A one-way flap is wanted for the exhaust of a vehicle's air brake valve. It hangs under a flat plate 2 mm thick with a 5 mm hole in its centre and six 7.5 mm air holes centred 9.5 mm from the axis. A round guard, 33.6 mm inside with a 0.8 mm fillet at the plate, surrounds it. Released air must push it open downwards; otherwise it lies shut against spray and dust. It is fitted by hand from below and must hold itself in the plate. The air carries traces of compressor oil, and the temperature runs from -40 to +80 °C. The yearly number is 40,000.

One piece of rubber can be seal, hinge and fastener together. I choose nitrile for the oil in the air, in a low-temperature grade, pressed in a two-part mould.

The disc is 31 mm across and 1.5 mm thick. It covers the air holes, which end 13.25 mm from the axis, with 2.25 mm to spare, and stays 0.5 mm inside the guard's fillet.

A 5 mm stem goes through the plate and ends in a button 6.6 mm across. The stem is only 1.7 mm long in a 2 mm plate, so it stays stretched and draws the disc up against the holes. The button tapers to 3 mm at its tip to find the hole. Its 0.8 mm shoulder is an undercut, but rubber strips out of the mould over it, so no slide is needed.

CAD program (CadQuery, mm):

```python
"""Exhaust flap."""

import cadquery as cq

COVER_T = 2
FLAP_D, FLAP_T, BUTTON_D = 31, 1.5, 5

r, barb = BUTTON_D / 2, COVER_T - 0.3  # the short stem draws the flap onto the cover

result = (
    cq.Workplane("XZ")
    .polyline([
        (0, -FLAP_T),
        (FLAP_D / 2, -FLAP_T),
        (FLAP_D / 2, 0),
        (r, 0),
        (r, barb),
        (r + 0.8, barb),
        (r - 1, COVER_T + 3),
        (0, COVER_T + 3),
    ])
    .close()
    .revolve(360, (0, 0, 0), (0, 1, 0))
    .faces("<Z")
    .edges()
    .fillet(0.5)
)
```
